The upper corners of a dresser's case are rounded for safety. This part joins the top board to a side panel there and forms the rounding.

Datum: the axis of the rounding, which runs from front to rear.

- Top board: ends at the axis, lying 12 to 30 mm above it, with a tongue 6 thick and 8 long at mid-thickness.
- Side panel: ends level with the axis, 12 to 30 mm outside it, with the same tongue pointing up.
- Both are 394 mm deep. Beading covers the front end and the back panel the rear.
- Inside, a drawer front with a 10 mm corner radius about the same axis must pass with 2 mm to spare.
- Load: up to 500 N down on the end of the top.
- Painted; dry bedroom.
- Quantity: 240 a year, both hands.

The boards' faces fix the two arcs: 30 mm radius outside and 12 inside. The wall stays 18 mm thick round the bend and the drawer front keeps its 2 mm gap.

Beech suits a narrow, exposed corner. The section is constant and its grain runs along the length, so the part is cut to 394 mm from a grooved quarter-round moulding and painted. The section is symmetrical about its diagonal, so one piece serves both corners.

Each groove is 6.4 wide and 9 deep for a tongue of 6 x 8. The play lets the joint close on its shoulders and leaves room for glue. At the groove's outer bottom corner 4.2 mm of wood remains to the round face. The 500 N is spread along 394 mm of tongue, so little more than 1 N acts on each millimetre.

CAD program (CadQuery, mm):

```python
"""Corner rail. A quarter-round moulding about the y axis, grooved for the top and the side."""

import math
import cadquery as cq

DEPTH = 400
BOARD, CORNER_R = 18, 30
TONGUE_T, TONGUE_L, PLAY = 6, 8, 0.4
FLANGE_T = 6
SIDE_D = DEPTH - FLANGE_T

INNER_R = CORNER_R - BOARD
MID_R = CORNER_R - BOARD / 2
C45 = math.sqrt(0.5)

grooves = (
    cq.Workplane("XZ")
    .moveTo(MID_R, 0)
    .rect(TONGUE_T + PLAY, 2 * (TONGUE_L + 1))
    .moveTo(0, MID_R)
    .rect(2 * (TONGUE_L + 1), TONGUE_T + PLAY)
    .extrude(SIDE_D / 2, both=True)
)

rail = (
    cq.Workplane("XZ")
    .moveTo(INNER_R, 0)
    .lineTo(CORNER_R, 0)
    .threePointArc((CORNER_R * C45, CORNER_R * C45), (0, CORNER_R))
    .lineTo(0, INNER_R)
    .threePointArc((INNER_R * C45, INNER_R * C45), (INNER_R, 0))
    .close()
    .extrude(SIDE_D / 2, both=True)
    .cut(grooves)
)

result = rail
```
